- Closes an electronics box on a crawler against rain and dust.
- The box's open face is 103 × 92 mm with 2 mm corner radii. Datum: its lower left corner.
- M3 threads, 8 mm deep, at (4.5, 6), (98.5, 6), (4.5, 87.5) and (98.5, 87.5).
- The box has a groove 1.15 mm deep with a 1.5 mm O-ring. It runs inside the screws and needs a flat face against it.
- Cables loop past the outside, so nothing may stand proud to catch them.
- Crews open it on site with a hex key.
- 12 a year.

The seal already has its groove in the box, so the lid can be a plain flat plate: laser cut from 6061-T6 to the box's own outline, with no pocket to mill.

The screws must not catch cables, so their heads are countersunk. That sets the thickness. An M3 countersink is about 1.7 mm deep. In 3 mm plate it leaves 1.3 mm under the head; in 2 mm plate it would leave only 0.3 mm to carry the clamping.

All four holes lie outside the O-ring, so they need no seals of their own. The plate closes metal to metal on the box, and the groove's depth, not the torque on the screws, sets the ring's squeeze at 0.35 mm.

The part in build123d (millimetres):

```python
"""Box lid, in the crawler's frame: it lies on the box's open face at Y = 113, and its outside looks to +Y.

Seen from outside, X runs to the left and Z up, so the brief's lower left corner is at X = 202, Z = 32.
"""

from build123d import *

CLEAR = {2.5: 2.7, 3: 3.4, 4: 4.5, 5: 5.5, 6: 6.6}
BOX_X, BOX_Y, BOX_Z, BOX_LID = (99, 202), (74, 113), (32, 124), 3
BOX_LID_SCREWS = [(x, z) for x in (103.5, 197.5) for z in (38, 119.5)]
WAYS = {"+X": (1, 0, 0), "-X": (-1, 0, 0), "+Y": (0, 1, 0), "-Y": (0, -1, 0), "+Z": (0, 0, 1), "-Z": (0, 0, -1)}
BELOW = (Align.CENTER, Align.CENTER, Align.MAX)


def at(way, x=0, y=0, z=0, spin=0):
    """A place whose z axis points that way."""
    return Plane((x, y, z), x_dir=(0, 1, 0) if way[1] == "X" else (1, 0, 0), z_dir=WAYS[way]).location * Rot(0, 0, spin)


def spots(way, level, points, spin=0):
    """Places on the face that looks that way; points are (y, z), (x, z) or (x, y)."""
    k = "XYZ".index(way[1])
    return [at(way, *p[:k], level, *p[k:], spin=spin) for p in points]


def outline(*corners):
    """A polygon; a corner (u, v, r) is rounded."""
    area = sum(a[0] * b[1] - b[0] * a[1] for a, b in zip(corners, corners[1:] + corners[:1]))
    with BuildSketch(mode=Mode.PRIVATE) as sketch:
        Polygon(*[c[:2] for c in corners][:: 1 if area > 0 else -1], align=None)
        for u, v, r in (c for c in corners if len(c) > 2 and c[2]):
            fillet(sketch.vertices().sort_by_distance((u, v, 0))[0], r)
    return sketch.sketch


def rect(u0, u1, v0, v1, r=0):
    return outline((u0, v0, r), (u1, v0, r), (u1, v1, r), (u0, v1, r))


def pad(sketch, axis, a, b, mode=Mode.ADD):
    """Extrudes a sketch from a to b along X, Y or Z."""
    plane = {"X": Plane.YZ.offset(a), "Y": Plane.XZ.offset(-a), "Z": Plane.XY.offset(a)}[axis]
    extrude(plane * sketch, amount=abs(b - a), dir=WAYS[("+" if b > a else "-") + axis], mode=mode)


def holes(way, level, points, d, depth, lead=0):
    """Holes into the face that looks that way, with a 90 degree lead-in."""
    with Locations(*spots(way, level, points)):
        Cylinder(d / 2, depth, align=BELOW, mode=Mode.SUBTRACT)
        if lead:
            Cone(d / 2, d / 2 + lead, lead, align=BELOW, mode=Mode.SUBTRACT)


def countersunk(way, level, points, size, depth):
    holes(way, level, points, CLEAR[size], depth, lead=(2.24 * size - CLEAR[size]) / 2)


with BuildPart() as part:
    pad(rect(*BOX_X, *BOX_Z, 2), "Y", BOX_Y[1], BOX_Y[1] + BOX_LID)
    countersunk("+Y", BOX_Y[1] + BOX_LID, BOX_LID_SCREWS, 3, BOX_LID)

result = part.part
```
